One shaft carries everything that turns in this servo motor. Positions are in mm from the mounting face, rearward positive.

- Pulley or coupling: 22 h6 from −57 to −5.5, key 6 × 6 × 40 centred at −33, end thread M6.
- Lip seal on 25 mm, near 1.
- Front bearing 25 × 15 from 5.5, which locates the shaft both ways.
- Rotor core, bore 30, from 35 to 90, with a tongue 4.9 wide and 2 high; a 3 mm balance ring at each end.
- Rear bearing 20 × 14 from 98.
- Brake hub, bore 17, from 132 to 148, key 5 × 5 × 14.
- Dust seal on 12 mm, near 153.
- Encoder: taper 1:10, 9 mm at 159, 10 long, M4 centre bolt.

Loads: 900 N across at −33, 300 N along, 15 N m peak, 10 N m from the brake. It runs at 2,500 rpm. 12,000 a year.

Order of fitting shapes this shaft. From a 36 mm collar the diameters fall rearward, 30, 25, 20, 19, 17 and 12, so core, bearing and hub each slide freely until they reach their own seat. The front bearing comes from the other end, over the 22 mm output.

The belt load bends the shaft most at the front bearing: 900 N × 46 mm = 41 N m, or 27 MPa on 25 mm. The circlip groove ahead of it, 23.9 mm at the floor, sees 26 MPa. Even with a notch factor of three that is well below the fatigue strength of C45, about 250 MPa, so no alloy steel is needed.

I turn it from both ends and mill the three keyways in one line. The output, bearing seats, seal tracks and the encoder's taper are ground between centres, so they share an axis. The centres at both ends are 60° cones, 8 mm wide and 1.7 deep at the output, 5 mm wide and 0.9 deep at the encoder; in 90° cones a normal 60° centre would ride on the thread's edge. Core and hub seats are 0.06 and 0.02 mm oversize for press fits. Three circlip grooves hold bearing, core and hub.

Plain C45 has about 200 HB, too soft for the lip seal's track: the lip wants at least 45 HRC, about 420 HB, or it wears a groove. So I have the 25 mm track induction-hardened to 45 HRC or more from −2 to 3, before grinding. That covers the lip's line near 1 and stops 1.2 mm short of the circlip groove.

CAD program (build123d, mm):

```python
"""Shaft. It lies along z, rearward positive, with z = 0 at the mounting face and y upward; names in X_ are places along it."""

from math import radians, tan
from build123d import *

FLANGE_T = 14
HOUSING_L = 108
SHIELD_T = 12
X_SHIELD = FLANGE_T + HOUSING_L
X_REAR = X_SHIELD + SHIELD_T
LEAD = 0.5
SNUG = 0.02
TIGHT = 0.06
BEARING_TIGHT = 0.01
PITCH = {2: 0.4, 3: 0.5, 4: 0.7, 5: 0.8, 6: 1.0}
PILOT_H = 5
FRONT_BEARING = (25, 52, 15)
REAR_BEARING = (20, 47, 14)
X_FRONT_BEARING = 5.5
X_REAR_BEARING = 98
X_FRONT_SHOULDER = X_FRONT_BEARING + FRONT_BEARING[2]
FRONT_CLIP = (23.9, 1.2, 1.3)
CORE_CLIP = (28.6, 1.5, 1.6)
HUB_CLIP = (16.2, 1, 1.1)
SHEET_T = 0.5
SHEETS = 110
X_STACK = 35
STACK_L = SHEETS * SHEET_T
CORE_BORE = 30
TONGUE_W = 5
TONGUE_H = 2
RING_T = 3
STACK_SPARE = 0.3
SHAFT_D, SHAFT_OUT, END_THREAD = 22, 57, 16
X_ABUTMENT = -PILOT_H - 0.5  # a pulley's hub stops here, clear of pilot and seal
KEY = (6, 40)
X_KEY = -33
KEY_DEPTH = 3.5
SHOULDER_D, COLLAR_D, COLLAR_L, REAR_SHOULDER_D, NECK_D, HUB_SEAT_D = 31, 36, 4, 25, 19, 17
X_HUB, HUB_L, X_HUB_SEAT_END, HUB_TIGHT = 132, 16, 151, 0.02
HUB_KEY = (5, 14)
HUB_KEY_DEPTH = 3
WALL_AT = 18
WALL_T = 3
DUST_SEAL = (12, 19, 3)
TAPER = (9, 8, 10)  # 1:10
MOUNT_BOSS_H = 3
X_WALL = X_REAR + WALL_AT
X_MOUNT = X_WALL + WALL_T + MOUNT_BOSS_H
X_TAPER = X_MOUNT + 1
X_SHAFT_END = X_TAPER + TAPER[2]
DOWN = (Align.CENTER, Align.CENTER, Align.MAX)


def half_section(*points, radius=0):
    """A face to revolve about z; radius rounds the corners that lie between its two ends."""
    low, high = min(z for _, z in points), max(z for _, z in points)
    with BuildSketch(Plane.XZ) as section:
        Polygon(*points, align=None)
        if radius:
            fillet(section.vertices().filter_by(lambda v: v.X > 0 and low + 0.01 < v.Y < high - 0.01), radius)
    return section.sketch


def blind_hole(d, depth, thread=0):
    """Solid of a hole that goes down from z = 0 and ends in the drill's point; thread: its tapped length."""
    r = (d - PITCH[d]) / 2 if thread else d / 2
    mouth = [(d / 2, 0), (d / 2, -thread), (r, -thread)] if thread else [(r, 0)]
    with BuildPart() as hole:
        revolve(half_section((0, 0), *mouth, (r, -depth), (0, -depth - r / tan(radians(59)))), Axis.Z)
    return hole.part


def facing_front(z):
    """Turns what is drilled from above into what is drilled from below at z."""
    return Location((0, 0, z), (0, 180, 0))


def on_top(height, along):
    """A plane on top of a piece on the axis: its x runs rearward, its z upward."""
    return Plane((0, height, along), x_dir=(0, 0, 1), z_dir=(0, 1, 0))


X_COLLAR = X_STACK - RING_T - COLLAR_L
X_CORE_CLIP = X_STACK + STACK_L + RING_T + STACK_SPARE
X_CORE_END = X_REAR_BEARING - 1
TONGUE_WAY = (X_STACK - TONGUE_W / 2, X_CORE_END + TONGUE_W / 2)
X_HUB_KEY = X_HUB + HUB_L / 2
BOLT_THREAD, BOLT_DRILL, CENTRE_D = 10, 12, 5
# The lip seal runs on the 25 mm step, which is induction-hardened to 45 HRC or more from -2 to 3, then ground
SHAFT_STEPS = [  # diameter, and where it ends
    (SHAFT_D, X_ABUTMENT), (FRONT_BEARING[0] + BEARING_TIGHT, X_FRONT_SHOULDER), (SHOULDER_D, X_COLLAR), (COLLAR_D, X_COLLAR + COLLAR_L),
    (CORE_BORE + TIGHT, X_CORE_END), (REAR_SHOULDER_D, X_REAR_BEARING), (REAR_BEARING[0] + BEARING_TIGHT, X_REAR_BEARING + REAR_BEARING[2] + 1),
    (NECK_D, X_HUB), (HUB_SEAT_D + HUB_TIGHT, X_HUB_SEAT_END), (DUST_SEAL[0], X_TAPER)]
SHAFT_TAPER = [(TAPER[0] / 2, X_TAPER), (TAPER[1] / 2, X_SHAFT_END)]
SHAFT_GROOVES = [(FRONT_CLIP[0], X_FRONT_BEARING - FRONT_CLIP[2], FRONT_CLIP[2]), (CORE_CLIP[0], X_CORE_CLIP, CORE_CLIP[2]), (HUB_CLIP[0], X_HUB + HUB_L, HUB_CLIP[2])]
SHAFT_KEYWAYS = [  # width (P9 for the keys), length, middle, height of the floor
    (KEY[0] - SNUG, KEY[1], X_KEY, SHAFT_D / 2 - KEY_DEPTH), (HUB_KEY[0] - SNUG, HUB_KEY[1], X_HUB_KEY, HUB_SEAT_D / 2 - HUB_KEY_DEPTH),
    (TONGUE_W, TONGUE_WAY[1] - TONGUE_WAY[0], sum(TONGUE_WAY) / 2, CORE_BORE / 2 - TONGUE_H - 0.2)]


def shaft_contour(ground=(), stock=0):
    """Each step has a lead-in on the side from which its pieces are pushed on; the diameters in ground, and the taper, carry stock."""
    points, start = [], -SHAFT_OUT
    for k, (d, end) in enumerate(SHAFT_STEPS):
        more = stock if d in ground else 0
        r, lead = d / 2 + more, (2 * LEAD if k == 0 or end == X_TAPER else 0.4) + more
        rising, falling = k == 0 or d > SHAFT_STEPS[k - 1][0], end == X_TAPER or d > SHAFT_STEPS[k + 1][0]
        lead = r - NECK_D / 2 if end == X_REAR_BEARING + REAR_BEARING[2] + 1 else lead
        points += [(r - lead, start), (r, start + lead)] if rising else [(r, start)]
        points += [(r, end - lead), (r - lead, end)] if falling else [(r, end)]
        start = end
    points += [(r + stock, z) for r, z in SHAFT_TAPER]
    return list(dict.fromkeys((round(r, 3), round(z, 3)) for r, z in points))


with BuildPart() as shaft:
    revolve(half_section((0, -SHAFT_OUT), *shaft_contour(), (0, X_SHAFT_END)), Axis.Z)
    for d, z, width in SHAFT_GROOVES:
        revolve(half_section((d / 2, z), (COLLAR_D, z), (COLLAR_D, z + width), (d / 2, z + width)), Axis.Z, mode=Mode.SUBTRACT)
    for width, length, middle, floor in SHAFT_KEYWAYS:
        with BuildSketch(on_top(floor, middle)):
            SlotOverall(length, width)
        extrude(amount=COLLAR_D / 2, mode=Mode.SUBTRACT)
    with Locations(facing_front(-SHAFT_OUT)):
        add(blind_hole(6, END_THREAD + 4, END_THREAD), mode=Mode.SUBTRACT)
        Cone(2, 4, 2 / tan(radians(30)), align=DOWN, mode=Mode.SUBTRACT)  # 60° centre, for grinding
    with Locations((0, 0, X_SHAFT_END)):
        add(blind_hole(4, BOLT_DRILL, BOLT_THREAD), mode=Mode.SUBTRACT)
        Cone(CENTRE_D / 2 - 1, CENTRE_D / 2, 1 / tan(radians(30)), align=DOWN, mode=Mode.SUBTRACT)  # 60° too

result = shaft.part
```
